On the inboard side of a robot's left thigh, one part links the hip drive to the knee and closes the thigh's frame. From the hip axis, on the part's outboard face: the hip drive's output has a 40 mm pilot, six M5 threads on a 52 mm circle and, straight up between two of them, a 3 mm dowel, and gives 126 N m. The knee's crank turns 122 mm down and 4 ahead, in a 25 x 28 x 7 mm bush that takes 13.2 kN. The knee axis is 285 mm down. Its 30 x 10 mm bearing is centred 6 mm inboard and takes 14.2 kN. Round the crank's axis the frame has M5 threads at 54 mm radius, at 105, 165, 195 and 255° from forward, turning upward, and one at 62 mm and 51°. It has 6 mm dowels at 54 mm, 135 and 225°. A 12 mm cable bush passes 188 mm down and 7 behind. On the inboard face, the cable's cover takes two M3 screws, one 60 mm down and 19 ahead, the other 170 down and 26 behind; the knee bearing's cap takes three on a 36 mm circle, one of them straight down. With the knee bent 150°, the calf's round, about 60 mm across and with an ankle crank on its inboard side, lies 207 mm down and 49 behind. Yearly need: 200.

The crank's bush and the knee bearing pull against each other with over 13 kN, so both sit in the same flat plate, 8 mm of 7075, milled and anodised. Each seat is 7 mm deep. The pressure is 13,200 / (28 x 7) = 67 MPa under the bush and about the same under the bearing, far below the alloy's yield.

The bush's seat is blind, and the 1 mm floor behind it carries nothing. It is bored in one set-up with the dowel holes and the hip pilot, because the crank must line up with a drive that sits in the frame. The knee bearing goes in from the other side against a 1 mm shoulder, stands 3 mm proud, and has three M3 threads round it for a cap.

Two dowels carry the hip's torque into the frame, and five screws only clamp. The outline is a 50 mm radius round the hip and a 59 mm one round the crank, and narrows to about 73 mm across at the knee.

The part in CadQuery (millimetres):

```python
"""Left thigh plate."""

import math
import cadquery as cq

THIGH = 285
CLEAR = {2.5: 2.9, 3: 3.4, 4: 4.5, 5: 5.5, 6: 6.6, 8: 9}
N7 = 0.02
CABLE_BUSH = (10, 12, 8)
DOWEL, FRAME_DOWEL = 3, 6

HIP_PILOT = 40  # of the output
HIP_OUT_CIRCLE = 52
HIP_OUT_COUNT = 6
HIP_SCREW = 5

THIGH_PLATE_Y = (-43, -35)
KNEE_UNIT = (4, -122)
CRANK_BUSH = (25, 28, 7)
KNEE_BEARING = (17, 30, 10)
KNEE_SHOULDER = (27, 1)  # bore and thickness of the shoulder behind each bearing
KNEE_CAP_CIRCLE = 36
THIGH_PILLAR_R, THIGH_PILLARS = 54, range(105, 256, 30)  # pillars for screws and dowels, behind the crank's sweep
THIGH_LUG = (62, 51)  # radius and angle of the screw ahead of that sweep
CABLE_COVER_SCREWS = [(19, -60), (-26, -170)]
THIGH_CABLE = (-7, -188)  # where the lead crosses the thigh


def polar(radius, angle, centre=(0, 0)):
    return centre[0] + radius * math.cos(math.radians(angle)), centre[1] + radius * math.sin(math.radians(angle))


def circle_of(d, count, first=0, centre=(0, 0)):
    return [polar(d / 2, first + 360 * k / count, centre) for k in range(count)]


def belt(workplane, *circles):
    """The outline of a belt laid anticlockwise round circles (u, v, radius); a negative radius presses in from outside."""
    normals = []
    for a, b in zip(circles, circles[1:] + circles[:1]):
        normals.append(math.degrees(math.atan2(b[1] - a[1], b[0] - a[0]) - math.acos((a[2] - b[2]) / math.dist(a[:2], b[:2]))))
    arcs = []
    for k, (u, v, r) in enumerate(circles):
        start = normals[k - 1]
        sweep = (normals[k] - start) % 360 if r > 0 else -((start - normals[k]) % 360)
        arcs.append([polar(r, start + sweep * t, (u, v)) for t in (0, 0.5, 1)])
    outline = workplane.moveTo(*arcs[-1][2])
    for start, middle, end in arcs:
        outline = outline.lineTo(*start).threePointArc(middle, end)
    return outline.close()


KNEE = (0, -THIGH)
PILLARS = [polar(THIGH_PILLAR_R, angle, KNEE_UNIT) for angle in THIGH_PILLARS]
THIGH_DOWELS = PILLARS[1::3]  # they line up the knee's two bearings and carry the hip's torque
THIGH_SCREWS = [polar(*THIGH_LUG, KNEE_UNIT), *(p for p in PILLARS if p not in THIGH_DOWELS)]
THIGH_CIRCLES = [(*KNEE_UNIT, 59), (-51, -209, -34), (*KNEE, 26), (19, 5 - THIGH, 28), (29, -200, 32)]  # the hollow takes the calf in a deep squat


def make_left_thigh_plate():
    """The inner side of the thigh, from the hip's output to the knee.

    X points forward, Y outboard and Z up from the hip axis; y = 0 is the leg's middle plane.
    The part's outboard face, on the hip's output and the frame, is y = -35 (inner); its inboard face is y = -43 (outer).
    """
    outer, inner = THIGH_PLATE_Y
    thick = inner - outer
    bore, shoulder = KNEE_SHOULDER
    face = cq.Workplane("XZ", origin=(0, inner, 0))
    plate = belt(face, (0, 0, 50), *THIGH_CIRCLES, THIGH_CIRCLES[0]).extrude(thick)

    # Pilot bore, screw holes and dowel hole on the hip's output
    plate = (
        plate
        .pushPoints([(0, 0)]).circle(HIP_PILOT / 2).cutBlind(thick)
        .pushPoints(circle_of(HIP_OUT_CIRCLE, HIP_OUT_COUNT, 90 + 180 / HIP_OUT_COUNT))
        .circle(CLEAR[HIP_SCREW] / 2).cutBlind(thick)
        .pushPoints([polar(HIP_OUT_CIRCLE / 2, 90)]).circle((DOWEL + 0.02) / 2).cutBlind(thick)
    )

    plate = (
        plate
        .pushPoints(THIGH_SCREWS).circle(CLEAR[5] / 2).cutBlind(thick)
        .pushPoints(THIGH_DOWELS).circle((FRAME_DOWEL + 0.02) / 2).cutBlind(thick)
        .pushPoints([THIGH_CABLE]).circle(CABLE_BUSH[1] / 2).cutBlind(thick)
        .pushPoints(CABLE_COVER_SCREWS).circle(3 / 2).cutBlind(thick)
        .pushPoints([KNEE_UNIT]).circle(CRANK_BUSH[1] / 2).cutBlind(CRANK_BUSH[2])  # H7, for a wrapped bush
    )

    # Knee bearing seat, open on the inboard face
    return (
        plate
        .pushPoints([KNEE]).circle(bore / 2).cutBlind(thick)
        .pushPoints(circle_of(KNEE_CAP_CIRCLE, 3, 270, KNEE)).circle(3 / 2).cutBlind(thick)
        .copyWorkplane(cq.Workplane("XZ", origin=(0, inner - shoulder, 0)))
        .pushPoints([KNEE]).circle((KNEE_BEARING[1] - N7) / 2).cutBlind(thick - shoulder)
    )


result = make_left_thigh_plate()
```
